Four legs join a spraying drone's body to its two skids, and also carry the tank. Heights count from the skid's axis.

- Each leg leans 20 degrees from vertical, its foot outward.
- Skid: a 16 mm tube, square to the leg, which stands on it. A clamp with an 18 mm bore holds the joint.
- Body: a slit clamp with an 18.1 mm bore, from 482 to 522; a flat plate above it stops the leg at 522.
- Tank: an 18.1 mm slit ring at 283.
- Landing: 37 kg at 1.5 m/s, 42 J over four legs, without a permanent bend. Foam feet and skids help a little; assume that the feet slide.
- A broken leg is changed in the field.
- 4,800 a year.

The leg is a spring, so what counts is the energy it stores before it yields, which grows with the square of the yield stress. I reckon the leg as free below the upper clamp, without the tank's effect on it; its foot stands 175 mm outside that clamp. An 18 x 1.5 mm tube has a modulus of 296 mm³, so in 7075-T6, at 500 MPa, it yields at a moment of 148 N m. By then the foot has slid some 65 mm further out, to a lever of 240 mm, so about 615 N is enough, at 30 mm of travel. A moment that falls evenly to nothing at the foot stores 9.8 J in the 513 mm of leg below the clamp; the bow adds a little, which I don't count. The leg's share is 10.4 J; foam and skid have to take the rest. Ordinary 6061 would store less than a third of it.

A hole in the outer fibre would start the yield early, so the leg has none. All three neighbours clamp it, and it slides out downward when the skid is off and the other two are loosened.

The tube is sawn square at the skid and mitred by 20 degrees at the top, so that it butts flat under the plate. Then it is anodised.

The model, in CadQuery:

```python
"""Leg."""

import math
import cadquery as cq

ARM_Z = 519
ROOT_H = 40
UPPER_Z = ARM_Z + ROOT_H / 2
SKID_D = 16
FOAM_D = 34
SKID_Z = FOAM_D / 2
LEG_D = 18
LEG_WALL = 1.5
LEG_LEAN = 20
LEAN = math.radians(LEG_LEAN)
LEG_TOP = (UPPER_Z - SKID_Z) / math.cos(LEAN)  # along the leg from the skid's axis


def tube(d, wall, length):
    return cq.Workplane("XY").circle(d / 2).circle(d / 2 - wall).extrude(length)


leg_end = cq.Plane(
    origin=(0, 0, LEG_TOP),
    xDir=(math.cos(LEAN), 0, -math.sin(LEAN)),
    normal=(math.sin(LEAN), 0, math.cos(LEAN)),
)
above = cq.Workplane(leg_end).rect(3 * LEG_D, 3 * LEG_D).extrude(2 * LEG_D)

leg = tube(LEG_D, LEG_WALL, LEG_TOP).translate((0, 0, SKID_D / 2))
leg = leg.cut(above)  # butts under the upper plate

result = leg
```
